- Surrounds the hot filaments of an evaporator in an ultra-high-vacuum coating chamber. Vapour must reach the sample, but have no straight path to the window.
- Datum: the chamber's centre, where the 18 x 15 mm sample sits on the port's axis.
- Metal beads 2.5 mm across sit 138 mm out, 8.1 off the axis, but only 2.1 off it in the window's direction. From there the nearest ray to the window climbs 0.82 mm per mm of axis.
- Seat in a 304L plate: bore 38.4, square shoulder 181 out, with a 35 bore behind it. The seat is 1.4 to 11.7 deep round its slanted mouth.
- Filament connectors inside reach a 31.5 mm circle.
- A second evaporator with the same enclosure has its axis 21.1° away, through the same centre. The two must not touch.
- No load but its own weight; baked at 200 °C.
- 50 a year.

The tube has to reach far enough past the beads to hide the window, yet stop before it meets its neighbour.

Stock 38.1 x 1.6 tube in 304L drops into the 38.4 seat, and its 34.9 bore clears the connectors by 1.7 mm a side. It matches the plate, so it can be tacked there. Three tacks are enough, since it carries only itself, and they leave the seat vented.

At 69 mm long, its mouth stands 112 from the centre, 26 past the beads. The nearest window ray has climbed 21.3 mm by then. Less 2.1 for the bead's offset and 1.25 for its radius, that leaves 17.9, just outside the bore's radius of 17.45. Two such tubes would touch at 19.05 / tan 10.55°, about 102 from the centre, so the length could not grow much.

Both ends are sawn square. Nothing else needs machining.

The part in CadQuery (millimetres):

```python
"""Source tube. Carries a port on from the plate's vacuum side and past the filaments, so that their vapour reaches the sample but not the window.
z = 0 lies on the tube's mouth, 112 from the chamber's centre, and z runs outward to the seat."""

import cadquery as cq

PORT_D = 38.1
PORT_WALL = 1.6
SOURCE_TUBE_L = 69

bore = PORT_D - 2 * PORT_WALL
outside = PORT_D
length = SOURCE_TUBE_L

result = cq.Workplane("XY").circle(outside / 2).circle(bore / 2).extrude(length)
```
